To change a tyre without levers, an orchard cart's 5 inch wheel has a rim in two halves, and this is the outer one. Measured outward from the hub motor's face, it lies on the inner half's 2 mm disc, passes over a hub nose 44 mm across, and shares four M6 screws and, between them, four M5 studs on a 62 mm circle; it must carry a tyre bead on a seat of 127 mm diameter and hold it with a flange whose inner face is 32 mm out. The tube's bent valve, 7 mm thick, enters between the halves and comes out 53 mm from the axis. A ridge loads the wheel with 2.5 kN, braking twists it with 50 N m, mud is constant, and 300 are needed a year.

Every surface here is round, so one former on a spinning lathe makes the whole shell. At 300 a year a set of press tools would hardly be used. DC01 in 2 mm flows well over the tight steps, and zinc plating follows.

The middle is a flat disc with a 44.4 mm bore that centres on the hub's nose. Beyond the screws it steps outward by 10 mm. Without that step the two discs would lie face to face, and the valve could not get in between them. An 8 mm hole in the raised ring lets it out, where a pump reaches it.

The wall then turns outward as the 127 mm bead seat and ends in a flange 142 mm across. Eight holes are drilled on the 62 mm circle: four of 6.6 mm for the screws to the hub, and four of 5.5 mm for the studs that keep the halves together when the wheel is off.

The screws' button heads, 10.5 mm across, reach 36.25 mm from the axis, so DISH_R is 39.5 mm, which starts the step's bend at 36.5 mm. At 38 mm the bend would begin at 35.4 mm, and the heads would ride up on it by 0.09 mm.

If the studs' nuts are undone with air in the tube, the halves fly apart. So "LET AIR OUT BEFORE UNDOING NUTS" is stamped on the outside of the raised ring, round the half away from the valve, in letters 5 mm high and 0.3 mm deep, before plating. It can only warn: the nuts still turn with the tyre full.

The model, in CadQuery:

```python
"""Outer rim. z points outward; z = 0 is the outer face of the middle disc, 4 mm out from the hub motor's face."""

import math
import cadquery as cq

BEAD_R, RIM_R, RIM_W, RIM_T, RIM_BEND = 63.5, 71, 108, 2, 4  # 5 inch rim
RIM_PILOT, RIM_PCD = 44.4, 62
RIM_STUD = 5
RIM_STUD_ANGLES = range(0, 360, 90)
DISH_R, STEP_R, STEP_H, VALVE_R, VALVE_HOLE = 39.5, 45, 10, 53, 8  # the disc is flat to 36.5, past the screws' heads
WARNING, WARNING_FONT, WARNING_DEEP = "LET AIR OUT BEFORE UNDOING NUTS", 7, 0.3  # this font size gives capitals 5 high
WARNING_ANGLES = range(270, 89, -6)  # one for each letter and space, on the half away from the valve
HUB_FACE = 22
UPPER_ANGLES = range(45, 360, 90)
CLEAR = {3: 3.4, 4: 4.5, 5: 5.5, 6: 6.6, 8: 9}


def polar(radius, angles, centre=(0, 0)):
    return [(centre[0] + radius * math.cos(math.radians(a)), centre[1] + radius * math.sin(math.radians(a))) for a in angles]


def side(middle, offset, radius):
    """One side of a bent sheet: its first point, its bends as (start, middle, end), and its last point."""
    points = [cq.Vector(*p) for p in middle]
    along = [(b - a).normalized() for a, b in zip(points, points[1:])]
    across = [cq.Vector(-u.y, u.x) for u in along]
    bends = []
    for p, u, v, m, n in zip(points[1:-1], along, along[1:], across, across[1:]):
        half = u.getAngle(v) / 2
        tangent = radius * math.tan(half)
        start = p - u * tangent + m * offset
        end = p + v * tangent + n * offset
        mid = p + (v - u).normalized() * (radius / math.cos(half) - radius) + (m + n).normalized() * offset
        bends.append((start, mid, end))
    return points[0] + across[0] * offset, bends, points[-1] + across[-1] * offset


def strip(middle, thickness, bend):
    """The section of a bent sheet from the corners of its middle line."""
    first, bends, last = side(middle, thickness / 2, bend + thickness / 2)
    back_first, back_bends, back_last = side(middle, -thickness / 2, bend + thickness / 2)
    section = cq.Workplane("XZ").moveTo(first.x, first.y)
    for start, mid, end in bends:
        section = section.lineTo(start.x, start.y).threePointArc((mid.x, mid.y), (end.x, end.y))
    section = section.lineTo(last.x, last.y).lineTo(back_last.x, back_last.y)
    for start, mid, end in reversed(back_bends):
        section = section.lineTo(end.x, end.y).threePointArc((mid.x, mid.y), (start.x, start.y))
    return section.lineTo(back_first.x, back_first.y).close()


RIM_MID = BEAD_R - RIM_T / 2
OUTER_DEEP = RIM_W / 2 - HUB_FACE - 1.5 * RIM_T
OUTER_RIM_LINE = [(RIM_PILOT / 2, -RIM_T / 2), (DISH_R, -RIM_T / 2), (STEP_R, STEP_H - RIM_T / 2), (RIM_MID, STEP_H - RIM_T / 2), (RIM_MID, OUTER_DEEP), (RIM_R, OUTER_DEEP)]
RIM_BOLTS = polar(RIM_PCD / 2, UPPER_ANGLES)
RIM_STUDS = polar(RIM_PCD / 2, RIM_STUD_ANGLES)
OUTER_RIM_HOLES = [(*p, -RIM_T / 2, CLEAR[6]) for p in RIM_BOLTS] + [(*p, -RIM_T / 2, CLEAR[RIM_STUD]) for p in RIM_STUDS] + [(VALVE_R, 0, STEP_H - RIM_T / 2, VALVE_HOLE)]

part = strip(OUTER_RIM_LINE, RIM_T, RIM_BEND).revolve(360, (0, 0), (0, 1))
for x, y, z, d in OUTER_RIM_HOLES:
    part = part.cut(cq.Workplane("XY", origin=(x, y, z)).circle(d / 2).extrude(0.75 * RIM_T, both=True))

# the stamped warning, its letters' feet toward the axis
for letter, angle in zip(WARNING, WARNING_ANGLES):
    if letter != " ":
        stamp = cq.Workplane("XY").text(letter, WARNING_FONT, 2 * WARNING_DEEP, combine=False)
        centre = stamp.faces("<Z").val().BoundingBox().center
        stamp = stamp.translate((-centre.x, VALVE_R - centre.y, STEP_H - WARNING_DEEP))
        part = part.cut(stamp.rotate((0, 0, 0), (0, 0, 1), angle - 90))

result = part
```
